In a servo's gear train, this pinion turns freely on a fixed 1.49 mm pin and drives a steel wheel of 32 teeth, module 0.3, profile shift -0.4, at 6.3 mm centres and a ratio of 3.2. Heights count from the thrust face under it: the driven wheel lies from 1.95 to 2.95 and can float up by 0.15. A plastic wheel, whose hub may use the height up to 1.8, brings in 12 N mm at stall and must not slip. Another gear, with teeth 3.84 mm across, rides on top of this one on the same pin, and must stay clear of the driven wheel. The pair spins at up to 7,600 rpm in grease; 20,000 are needed a year.

A ratio of 3.2 to 32 teeth means ten teeth here. A shift of +0.4 nearly removes their undercut and matches the wheel's -0.4, so the centres stay at 6.3 mm. The tooth force is 12 / 1.5 = 8 N, about 90 MPa at the root over the 1 mm face: too much for plastic, easy for 16MnCr5. The bar is turned, broached to a 1.5 mm bore, hobbed and case hardened, which also suits the bore's running on the pin.

The lowest 1.2 mm of the teeth is turned down from 3.84 to 3.3 mm. The plastic wheel is moulded round this stub, so ten teeth carry the torque, and the step above keeps the hub from rising.

On top stands a plain ring, 2.3 mm across and 0.3 high. It lifts the next gear above the driven wheel, even when that floats up; without it, their teeth could touch.

The model, in CadQuery:

```python
"""First pinion."""

import math
import cadquery as cq

PINION_TEETH, SHIFT, PRESSURE_ANGLE = 10, 0.4, 20
FINE = 0.3  # the first meshes would be 0.2 to 0.25, but the finest hob is 0.3
PINION_THINNING = 0.005
GEAR_BORE = 1.5
FIRST_L = 3
FIRST_FACE = 1.2
SPIGOT = (2.3, 0.3)  # on the first pinion, across and high: it carries the third gear clear of the second wheel
STUB_D = 3.3  # a pinion's teeth are turned down to this where they key into its wheel
FINE_LEAD_IN = 0.1


def polar(radius, angle):
    return radius * math.cos(angle), radius * math.sin(angle)


def tip_radius(module, teeth, shift):
    return module * (teeth / 2 + 1 + shift)


def gear_outline(module, teeth, shift, tip, thinning=PINION_THINNING):
    """Involute spur teeth, the first on +x, out to the tip radius."""
    pressure = math.radians(PRESSURE_ANGLE)
    pitch = module * teeth / 2
    base = pitch * math.cos(pressure)
    root = pitch - module * (1.25 - shift)

    def flank(radius, side, middle):
        roll = math.acos(min(base / radius, 1))
        half = (math.pi / 2 + 2 * shift * math.tan(pressure)) / teeth - thinning / (2 * pitch)
        return polar(radius, middle + side * (half + math.tan(pressure) - pressure - math.tan(roll) + roll))

    step = 2 * math.pi / teeth
    outline = cq.Workplane("XY").moveTo(*flank(root, -1, 0))
    for i in range(teeth):
        middle = i * step
        outline = (
            outline.lineTo(*flank(base, -1, middle))
            .threePointArc(flank((base + tip) / 2, -1, middle), flank(tip, -1, middle))
            .threePointArc(polar(tip, middle), flank(tip, 1, middle))
            .threePointArc(flank((base + tip) / 2, 1, middle), flank(base, 1, middle))
            .lineTo(*flank(root, 1, middle))
            .threePointArc(polar(root, middle + step / 2), flank(root, -1, middle + step))
        )
    return outline.close()


# The pinion's turned blank, from its stub end at z = 0
tip = tip_radius(FINE, PINION_TEETH, SHIFT)
blank = (
    cq.Workplane("XZ")
    .polyline([
        (GEAR_BORE / 2, 0),
        (STUB_D / 2 - FINE_LEAD_IN, 0),
        (STUB_D / 2, FINE_LEAD_IN),
        (STUB_D / 2, FIRST_FACE),
        (tip, FIRST_FACE),
        (tip, FIRST_L - FINE_LEAD_IN),
        (tip - FINE_LEAD_IN, FIRST_L),
        (GEAR_BORE / 2, FIRST_L),
    ])
    .close()
    .revolve(360, (0, 0, 0), (0, 1, 0))
)

spigot = (
    cq.Workplane("XY")
    .workplane(offset=FIRST_L)
    .circle(SPIGOT[0] / 2)
    .circle(GEAR_BORE / 2)
    .extrude(SPIGOT[1])
)

result = (
    gear_outline(FINE, PINION_TEETH, SHIFT, tip=tip_radius(FINE, PINION_TEETH, SHIFT + 0.1))
    .extrude(FIRST_L)
    .intersect(blank)
    .union(spigot)
)
```
